A screw-driven slider needs a fixed stop at its motor end, to keep it off a turning coupling. Measure lengths from the inner face of the motor's plate, and heights from the floor of the groove the stop sits in.

The groove is 12.05 mm wide. The plate backs the stop up to about 11.4 mm height; above that it has a large bore. The coupling ends at 26 mm, and its underside turns at 19 mm height. A guide rail starts at 30 mm in the same groove. The slider's flat end face begins at 13 mm height and must halt at least 1 mm short of the coupling.

An M3 thread, 4.6 mm deep, waits in the groove's floor at 10 mm. Use the rail's screw, which is 8 mm long under its head. The slider can strike with 1,200 N. Quantity: 1,000 a year.

A plain block does this, so I saw it from 12 x 18 mm flat bar in 6061-T6 and face both ends to a length of 28 mm. Extruded bar can run 0.2 mm over its width, and the groove has only 0.05 mm to spare, so I also mill one of the 18 mm high sides until the block is 12.0 mm wide at most; 11.7 mm still does. The slider then stops 2 mm short of the coupling, and the rail begins 2 mm beyond the block.

The 18 mm height leaves 1 mm under the coupling and gives the slider a contact 5 mm high and 12 mm wide. At 1,200 N that is 20 MPa.

The blow lands about 4 mm above the plate's backing and tries to lift the block's free end. The screw, 10 mm from the plate, holds it with 1200 x 4.1 / 10, about 490 N. A 6 mm counterbore, 14.5 mm deep, leaves 3.5 mm under the head, so the 8 mm screw has 4.5 mm in the thread.

CAD program (build123d, mm):

```python
"""Stop block. Along x from the motor plate, about the middle of its underside."""

import math
from build123d import *

MOUTH = 0.2  # chamfer at the mouth of a screw hole
DRILL_POINT = 140
CLEARANCE = {2.5: 2.7, 3: 3.4, 4: 4.5, 5: 5.5}
BASE_L = 395
RAIL_W = 12
RAIL_H = 8
RAIL_PITCH = 25
RAIL_HOLES = 16  # in the base; the first holds the stop block, the others the rail
RAIL_CBORE = 6
RAIL_SINK = 4.5
RAIL_SCREW = 3
STOP_L = 28
STOP_W = RAIL_W
STOP_H = 18
STOP_FLOOR = RAIL_H - RAIL_SINK  # it takes the same screw as the rail


def point_length(d):
    return d / 2 / math.tan(math.radians(DRILL_POINT / 2))


def hole_form(*steps, mouth=0.0, point=False):
    """A stepped hole from z = 0 down. steps: (diameter, depth); it may have a chamfered mouth and end in the drill's point."""
    first = steps[0][0] / 2
    outline, top = [(0, 0), (first + mouth, 0)], mouth
    for d, depth in steps:
        outline += [(d / 2, -top)] * (top > 0) + [(d / 2, -depth)]
        top = depth
    with BuildPart() as form:
        with BuildSketch(Plane.XZ):
            Polygon(*outline, (0, -top - point * point_length(steps[-1][0])), align=None)
        revolve(axis=Axis.Z)
    return form.part


RAIL_HOLE_X = [(k - (RAIL_HOLES - 1) / 2) * RAIL_PITCH for k in range(RAIL_HOLES)]
STOP_SCREW_X = BASE_L / 2 + RAIL_HOLE_X[0]

screw_hole = hole_form((RAIL_CBORE, STOP_H - STOP_FLOOR), (CLEARANCE[RAIL_SCREW], STOP_H), mouth=MOUTH)
with BuildPart() as block:
    Box(STOP_L, STOP_W, STOP_H, align=(Align.MIN, Align.CENTER, Align.MIN))
    with Locations((STOP_SCREW_X, 0, STOP_H)):
        add(screw_hole, mode=Mode.SUBTRACT)

result = block.part
```
